This is the face of a talking toy robot: it shows a lit pane, lets the voice out and forms half of the neck. From the head's centre, y runs back and z up. A rear shell meets it at y = 0, with 2.6 mm screws at (±31, 28.5) and (±33, -26) that clamp at y = -12. The pane is about 90 × 35 mm with a 2 mm flange.

Behind it a tray with a 17.5 mm sound hole at (0, -21.6) is screwed on at y = -19, at (±11, 24.5) and (±21, -24.5). Ear caps with 24.6 mm necks sit at x = ±64, z = -3. The neck turns in 25.5 mm holes in the body's 2 mm top wall, whose upper face is at z = -42.7, and in a rib at z = -66. It turns 45° each way, until its two side lugs, 6 mm wide and reaching 20 mm from the axis, meet the ends of notches in the top wall. A sprung leaf at the back of the body clicks on a toothed ring round the neck at z = -55. The head must take a 90 N pull and drops of 850 mm. Annual need: 100,000.

An injection-moulded ABS shell with 2 mm walls holds everything, so the neck is moulded on and needs no joint of its own.

The window has a bevel 2 mm deep round it. The wall behind is thickened to keep its strength there, and the pane's flange lies against its inside, so the pane cannot be pushed out forward.

Three slots, 2.6 × 10 mm, make the mouth. A duct of 23 mm bore runs from them to the tray's plane and surrounds the sound hole. The tray's screws draw it shut, which keeps the speaker's front apart from its back.

The neck is half of a 25 mm spigot with a 2.5 mm wall. It reaches below the lower rib, so two bearings carry side loads. A flange 31 mm across turns under the top wall and overlaps its hole by about 2.7 mm in front against the 90 N pull. Half-round holes at the sides hold the ear caps' necks.

The part in build123d (millimetres):

```python
"""Head front."""

import functools
import math
from itertools import accumulate
from build123d import *

FRONT, REAR = -1, 1  # every shell parts at y = 0 and is drawn along y
LEFT, RIGHT = 1, -1  # the robot's own sides, as signs of x
WALL = 2
RIB = 1.2
SKIN_DRAFT, RIB_DRAFT = 2.5, 0.6
LIP_HEIGHT, LIP_INSET, LIP_PLAY = 2, 1.1, 0.15  # a tongue on the rears of body and head, a groove in their fronts
STOUT = 1.25
SCREW_D = 2.6
PILOT_D = 2.1
BOSS_D = 5.2
BODY_TOP = 163.3
TEETH, TOOTH_DEPTH, RING_WIDTH = 14, 0.7, 3
HEAD_Z = 206
HEAD = dict(outline=[(0, -40.5), (20, -40), (34, -38), (42.5, -35), (51.5, -28), (56.5, -21), (59.5, -10), (60.3, 2), (59, 13), (56, 20), (51, 26.5), (42.5, 33.5), (25, 41), (0, 44)],
            centre=0, depth={FRONT: 49, REAR: 44}, full=(2.3, 2.3, 2.6))
WINDOW = [(0, -5.4), (14.5, -6.8), (28, -11.2), (34.7, -14), (39.2, -15.2), (43, -13.4), (44.8, -7.7), (44.3, 2.4), (41.9, 12.4), (37.4, 17.8), (30.6, 19.8), (20, 18.2), (10.5, 16.8), (0, 16.4)]
BEZEL = [(0, -7.6), (15, -9.2), (29, -14.7), (37, -19.3), (43, -21.5), (47.5, -19), (49.4, -10), (48.3, 3), (45, 14.5), (40, 21.3), (33.5, 23.6), (21, 21.3), (11, 19.5), (0, 19)]
BEZEL_DEPTH = 2
BEZEL_WALL = 3.4
MOUTH_Z, MOUTH_PITCH, MOUTH_SLOT = -25.8, 4.3, (2.6, 10)
EAR_Z = -3
EAR_R = 16
EAR_X = 63.7
EAR_NECK_R = 12.3
EAR_WALL = 1.6
COLLAR_R = 26.7
NECK_R = 12.5
NECK_FLANGE_R = 15.5
NECK_RING_R = 14.2
NECK_FLANGE_Z, NECK_RING_Z, NECK_SADDLE_Z, NECK_LUG = 158.8, 151, 140, (6, 20)  # above the floor; the width and reach of the two lugs
HEAD_SCREWS = [(s * x, z) for x, z in ((31, 28.5), (33, -26)) for s in (LEFT, RIGHT)]
HEAD_SCREW_Y = -12
REFLECTOR_Y = -19
LAMP_SCREWS = [(s * 11, 24.5) for s in (LEFT, RIGHT)]
BAFFLE_SCREWS = [(s * 21, -24.5) for s in (LEFT, RIGHT)]
SOUND_HOLE_Z = -21.6
DUCT_D = 23  # the bore of a tube from the mouth to the baffle, which keeps the cone's front from its back


def tan(degrees):
    return math.tan(math.radians(degrees))


def level(y):
    """The plane at y, whose coordinates are x and z."""
    return Plane.XZ.offset(-y)


def half(side):
    """All that lies on that side of the seam."""
    return Solid.make_box(400, 100, 600, Plane((-200, min(0, 100 * side), -300)))


def fused(solids):
    first, *rest = solids
    return first.fuse(*rest) if rest else first


def with_mirror(solid):
    return [solid, solid.mirror(Plane.YZ)]


def rounded(size, corner=0, at=(0, 0)):
    """A rectangle with round corners."""
    with BuildSketch() as sketch:
        with Locations(at):
            if not corner:
                Rectangle(*size)
            elif 2 * corner < min(size):
                RectangleRounded(*size, corner)
            else:
                SlotOverall(max(size), min(size), rotation=90 * (size[1] > size[0]))
    return sketch.face()


def polygon(points):
    return Face(Wire.make_polygon([(*p, 0) for p in points]))


def grown_face(face, by):
    return Face(face.outer_wire().offset_2d(by, kind=Kind.INTERSECTION)) if by else face


def drafted(face, y0, y1, draft=0):
    """The face, laid at y0 and drawn to y1. It narrows on its way by the draft, or widens if that is negative."""
    if draft < 0:
        return drafted(grown_face(face, abs(y1 - y0) * tan(-draft)), y1, y0, -draft)
    face, way = face if face.normal_at().Z > 0 else -face, Vector(0, 0, abs(y1 - y0))
    prism = Solid.extrude_taper(face, way, draft) if draft else Solid.extrude(face, way)
    return level(y0) * (prism if y1 < y0 else prism.mirror(Plane.XY))


def rib(size, at, tip, side):
    """A rib of that size at its tip, which widens toward the shell on that side."""
    return drafted(rounded(size, at=at), tip, 45 * side, -RIB_DRAFT)


def peg(at, y0, y1, d, draft=-RIB_DRAFT):
    """A round post or hole along y, d across at y0."""
    plane, length = Plane((at[0], y0, at[1]), z_dir=(0, y1 - y0, 0)), abs(y1 - y0)
    return Solid.make_cone(d / 2, d / 2 - length * tan(draft), length, plane) if draft else Solid.make_cylinder(d / 2, length, plane)


def turned(profile, at=(0, 0), angle=0):
    """A profile of (along, r), or a face of it, revolved about an axis that lies in the seam, at that angle to x."""
    face = profile if isinstance(profile, Face) else polygon(profile)
    return Solid.revolve(Plane.XZ * face, 360, Axis.X).moved(Location((at[0], 0, at[1]), (0, -angle, 0)))


def bore(r, start, end, at=(0, 0), angle=0):
    """A round opening whose axis lies in the seam."""
    return turned([(start, 0), (start, r), (end, r), (end + r / 2.5, 0)], at, angle)


def both_sides(points):
    return [*points, *((-x, z) for x, z in points[-2:0:-1])]


def grown(points, by):
    """The points of a closed curve, moved outward."""
    moved = []
    for a, p, b in zip(*([Vector(q) for q in ring] for ring in ([points[-1], *points[:-1]], points, [*points[1:], points[0]]))):
        way = ((p - a) / (p - a).length ** 2 + (b - p) / (b - p).length ** 2).normalized()
        moved.append((p.X + by * way.Y, p.Y - by * way.X))
    return moved


def closed_curve(points, outline):
    """A smooth loop through the points, paced as the outline is, so that loops of one outline loft evenly."""
    ring = both_sides(outline)
    steps = [0, *accumulate(math.dist(p, q) for p, q in zip(ring, [*ring[1:], ring[0]]))]
    return Wire([Edge.make_spline([Vector(p) for p in points], periodic=True, parameters=steps)])


def outline_face(outline, by=0):
    return Face(closed_curve(grown(both_sides(outline), by), outline))


def dome(side, inset, outline, centre, depth, full, rake=0, past=3):
    """One side of a form, less the inset: its outline shrinks from past the seam to the full depth, and is lofted through these contours."""
    points, deep, contours = grown(both_sides(outline), -inset), depth[side] - inset, []
    reach = (max(x for x, z in points), max(z for x, z in points) - centre, centre - min(z for x, z in points))
    for share in (-past / deep, 0.08, 0.24, 0.4, 0.55, 0.68, 0.79, 0.875, 0.935, 0.972, 0.991, 0.998, 0.9998):
        across, up, down = [(1 - max(share, 0) ** n) ** (1 / n) * (1 - tan(SKIN_DRAFT) * share * deep / r) for n, r in zip(full, reach)]
        spots = [(x * across, (z - centre) * (up if z > centre else down)) for x, z in points]
        contours.append(closed_curve([(x, side * share * deep * (1 - rake * z), centre + z) for x, z in spots], outline))
    return Solid.make_loft(contours)


def depth_at(solid, at, side):
    """The y at which the solid ends on that side."""
    hits = [hit for face in solid.faces() for hit, normal in face.find_intersection_points(Axis((at[0], 0, at[1]), (0, 1, 0)))]
    return side * max(side * hit.Y for hit in hits)


def seam_face(forms, inset):
    return fused([outline_face(form["outline"], -inset) for form in forms]).clean().face()


def groove(forms):
    return drafted(seam_face(forms, LIP_INSET - LIP_PLAY), 1, -LIP_HEIGHT - 0.2) - drafted(seam_face(forms, WALL + LIP_PLAY), 2, -4)


def pilot(at, top, floor):
    """The blind hole for a screw, with a lead-in."""
    return peg(at, top, floor, PILOT_D, RIB_DRAFT) + peg(at, top, top + math.copysign(0.5, floor - top), SCREW_D + 0.2, 40)


def click_ring(r):
    """A ring of shallow teeth about x. A crest lies on the seam, so both halves leave their moulds."""
    star = polygon([((r - TOOTH_DEPTH * (k % 2)) * math.sin(k * math.pi / TEETH), (r - TOOTH_DEPTH * (k % 2)) * math.cos(k * math.pi / TEETH)) for k in range(2 * TEETH)])
    wide, narrow = RING_WIDTH / 2 + 0.35 * r / 10, RING_WIDTH / 2 - 0.35 * r / 10
    return Solid.extrude(Plane.YZ.offset(-4) * star, (8, 0, 0)) & turned([(-wide, 0), (-narrow, r + 1), (narrow, r + 1), (wide, 0)])


@functools.cache
def head_dome(side, inset):
    return dome(side, inset, **HEAD)


@functools.cache
def head_form(side, inset):
    """The head with its ear collars and its neck. The flat faces are slight cones, for the draw."""
    thin, thick = inset * EAR_WALL / WALL, inset * STOUT
    base, foot = BODY_TOP + 0.2 - HEAD_Z + thick, NECK_SADDLE_Z - 1.5 - HEAD_Z - inset
    ear = turned([(50, 0), (50, EAR_R - 0.2 - thin), (EAR_X - 0.2 - thin, EAR_R - 0.3 - thin), (EAR_X + 0.6 - thin, 0)], (0, EAR_Z))
    neck = turned([(foot - 0.25 - 3 * inset, 0), (foot, NECK_R - thick), (base, NECK_R - thick), (base + 0.7, COLLAR_R - inset), (-25, COLLAR_R - inset), (-25, 0)], angle=90)
    return fused([head_dome(side, inset), *with_mirror(ear), neck])


def ear_holes():
    return with_mirror(bore(EAR_NECK_R + 0.15, EAR_X - 3, EAR_X + 0.5, (0, EAR_Z)))


def neck_fittings(side):
    """The flange that keeps the head on, the click ring, and a lug on each side between flange and collar."""
    z, (width, reach) = NECK_FLANGE_Z - HEAD_Z, NECK_LUG
    flange = turned([(z - 1.2, 0), (z - 1.2, NECK_R - 1), (z - 0.9, NECK_FLANGE_R), (z + 0.9, NECK_FLANGE_R), (z + 1.2, NECK_R - 1), (z + 1.2, 0)], angle=90)
    height = BODY_TOP + 1.2 - NECK_FLANGE_Z
    lugs = drafted(rounded((2 * reach, height), at=(0, z + height / 2)), 0, side * width / 2, 1)
    return [flange, lugs, Location((0, 0, NECK_RING_Z - HEAD_Z), (0, -90, 0)) * click_ring(NECK_RING_R)]


@functools.cache
def bezel():
    """The bevel round the visor, and the window inside it."""
    outer = [Vector(x, depth_at(head_dome(FRONT, 0), (x, z), FRONT), z) for x, z in both_sides(BEZEL)]
    inner = [Vector(x, depth_at(head_dome(FRONT, BEZEL_DEPTH), (x, z), FRONT), z) for x, z in both_sides(WINDOW)]
    outer = [a + (a - b) * 0.3 for a, b in zip(outer, inner)]
    loops = [[(p.X, -60, p.Z) for p in outer], outer, inner, [(p.X, -20, p.Z) for p in inner]]
    return Solid.make_loft([closed_curve(loop, WINDOW) for loop in loops], ruled=True)


@functools.cache
def make_head_front():
    room = head_dome(FRONT, WALL)
    posts = [(at, HEAD_SCREW_Y) for at in HEAD_SCREWS] + [(at, REFLECTOR_Y) for at in LAMP_SCREWS + BAFFLE_SCREWS]
    with BuildPart() as inside:
        add(drafted(outline_face(BEZEL, 1), -60, -18))  # the wall is thicker behind the bevel
        add(head_dome(FRONT, BEZEL_WALL), mode=Mode.SUBTRACT)
        add([peg(at, top, -50, BOSS_D) for at, top in posts])
        add(with_mirror(rib((8, RIB), (EAR_X - 5.3, EAR_Z), -EAR_NECK_R - 0.5, FRONT)))  # a key for each ear cap
        add(peg((0, SOUND_HOLE_Z), REFLECTOR_Y, -50, DUCT_D + 2 * RIB) - peg((0, SOUND_HOLE_Z), REFLECTOR_Y, -50, DUCT_D, RIB_DRAFT))  # the sound duct, which the baffle's screws draw shut
        add(head_form(FRONT, WALL / 2), mode=Mode.INTERSECT)
    with BuildPart() as shell:
        add(head_form(FRONT, 0))
        add(neck_fittings(FRONT))
        add(half(FRONT), mode=Mode.INTERSECT)
        add(head_form(FRONT, WALL), mode=Mode.SUBTRACT)
        add(inside.part)
        add(bezel(), mode=Mode.SUBTRACT)
        add([drafted(rounded(MOUTH_SLOT, MOUTH_SLOT[0] / 2, (k * MOUTH_PITCH, MOUTH_Z)), -52, -30) for k in (-1, 0, 1)], mode=Mode.SUBTRACT)
        add([pilot(at, top, depth_at(room, at, FRONT) + 0.4) for at, top in posts], mode=Mode.SUBTRACT)
        add(groove([HEAD]), mode=Mode.SUBTRACT)
        add(ear_holes(), mode=Mode.SUBTRACT)
    return shell.part


result = make_head_front()
```
